At the end of a robot's wrist, this housing swings about one axis (y) and carries the hand's turning axis (x); the two cross at the origin. At y −54 it bolts to a bearing's inner ring, with sixteen M5 on 66 mm, the first at 11.25°, and a 52 mm spigot enters it by 8 mm. At x 64 it takes the hand's bearing: 104 mm outside, 84 mm spigot, eight M4 on 94 mm, the first at 0°. Inside run an 82 mm bevel wheel, back to x 17, and a 40 mm pinion that enters along y. A 55 mm tube on x leaves to the rear through a 63 x 5 mm lip seal. The drive peaks at 400 N m. The gears need a shut grease room, and each kilogram here costs the shoulder 17 N m. 100 a year.

Weight is dear this far out, so the housing is aluminium A356. It is sand-cast with one core along the hand's axis, then milled from two sides, and drilled and tapped from two more for the grease ports.

One 84 mm bore centres the bearing's spigot and also gives the 82 mm bevel wheel its room. The outside is 104 mm, the same as the bearing. That leaves a 10 mm wall, with the M4 threads on 94 mm in its middle. Behind the wheel, at x 15, the floor has the seat for the lip seal, and a 57 mm hole lets the tube out.

The hub toward the other bearing is 80 mm across. Its 52 mm seat takes the spigot, and a 44 mm way behind it passes the pinion. At 400 N m each of the sixteen M5 screws holds 400/(16 × 0.033) = 0.76 kN. Two M10 x 1 ports, above and below, let grease in and out.

The part in CadQuery (millimetres):

```python
"""Head. The J6 housing, behind the hand."""

import math
import cadquery as cq

PITCH = {3: 0.5, 4: 0.7, 5: 0.8, 6: 1, 8: 1.25, 10: 1.5, 12: 1.75, 16: 2}  # ISO metric coarse
GREASE_PORT = 10  # M10 x 1, for taper plugs DIN 906
HOLLOW = 57  # bore through forearm and wrist
J5_BEARING = dict(bore=52, inner_pcd=66, inner_bolt=5, inner_count=16)
J6_BEARING = dict(outer_pcd=94, outer_bolt=5 - 1 + 1, outer_count=8, spigot=84) if False else dict(outer_pcd=94, outer_bolt=4, outer_count=8, spigot=84)
WRIST_INNER = -54
HEAD_R, HEAD_REAR, HEAD_FRONT, HEAD_HUB, HEAD_ROOM, HEAD_FLOOR = 52, 8, 64, 40, J6_BEARING["spigot"], 15
J6_SEAL = (55, 63, 5)
BEVEL_WAY = 44
DRAFT = 0.026


def turned(profile, places):
    """A profile (radius, z) revolved round the normal at each place."""
    tool = cq.Workplane("XZ").polyline(profile).close().revolve(360, (0, 0, 0), (0, 1, 0)).val()
    return places.eachpoint(lambda loc: tool.moved(loc), True)


def tapped(places, m, depth):
    """Blind threads, with the tap drill running on three pitches to its point."""
    core, floor = (m - PITCH[m]) / 2, -depth - 3 * PITCH[m]
    tip = floor - core * math.tan(math.radians(20))
    return turned([(0, tip), (core, floor), (core, -depth), (m / 2, -depth), (m / 2, 0), (0, 0)], places)


def seat(place, d, depth, lead=0.5):
    """A bored seat with a lead-in."""
    return turned([(0, -depth), (d / 2, -depth), (d / 2, -lead), (d / 2 + lead, 0), (0, 0)], place)


def j6_face():
    return cq.Workplane("YZ", origin=(HEAD_FRONT, 0, 0))


def hub_face():
    return cq.Workplane("XZ", origin=(0, WRIST_INNER, 0))


# The round housing, its rear falling away to both sides of the parting
r = HEAD_R + 1
rear = HEAD_REAR - 2
housing = (
    cq.Workplane("XY")
    .polyline([(rear - 1, 0), (rear - 1, HEAD_R - 4), (HEAD_REAR + 3, HEAD_R), (HEAD_FRONT, HEAD_R), (HEAD_FRONT, 0)])
    .close()
    .revolve(360, (0, 0, 0), (1, 0, 0))
    .intersect(
        cq.Workplane("XZ")
        .polyline([(rear, 0), (rear + DRAFT * r, r), (HEAD_FRONT + 5, r), (HEAD_FRONT + 5, -r), (rear + DRAFT * r, -r)])
        .close()
        .extrude(r, both=True)
    )
)

# The hub towards the J5 bearing, with the same draft on its inner end
r = HEAD_HUB + 1
end = WRIST_INNER + 25
hub = (
    hub_face()
    .circle(HEAD_HUB)
    .extrude(-26)
    .intersect(
        cq.Workplane("YZ")
        .polyline([(end, 0), (end - DRAFT * r, r), (WRIST_INNER - 5, r), (WRIST_INNER - 5, -r), (end - DRAFT * r, -r)])
        .close()
        .extrude(r, both=True)
    )
)

head = (
    housing.union(hub)
    .cut(seat(j6_face(), HEAD_ROOM, HEAD_FRONT - HEAD_FLOOR))
    .cut(seat(cq.Workplane("YZ", origin=(HEAD_FLOOR, 0, 0)), *J6_SEAL[1:]))
    .cut(j6_face().circle(HOLLOW / 2).extrude(-(HEAD_FRONT - HEAD_REAR + 3)))
    .cut(tapped(j6_face().polarArray(J6_BEARING["outer_pcd"] / 2, 0, 360, J6_BEARING["outer_count"]), J6_BEARING["outer_bolt"], 9))
    .cut(seat(hub_face(), J5_BEARING["bore"], 8))
    .cut(hub_face().circle(BEVEL_WAY / 2).extrude(-20.5))
    # fill and drain
    .cut(cq.Workplane("XY").center(32, 0).circle(GREASE_PORT / 2).extrude(HEAD_R + 1, both=True))
    .cut(
        tapped(
            hub_face().polarArray(J5_BEARING["inner_pcd"] / 2, 180 / J5_BEARING["inner_count"], 360, J5_BEARING["inner_count"]),
            J5_BEARING["inner_bolt"],
            8.3,
        )
    )
)

result = head
```
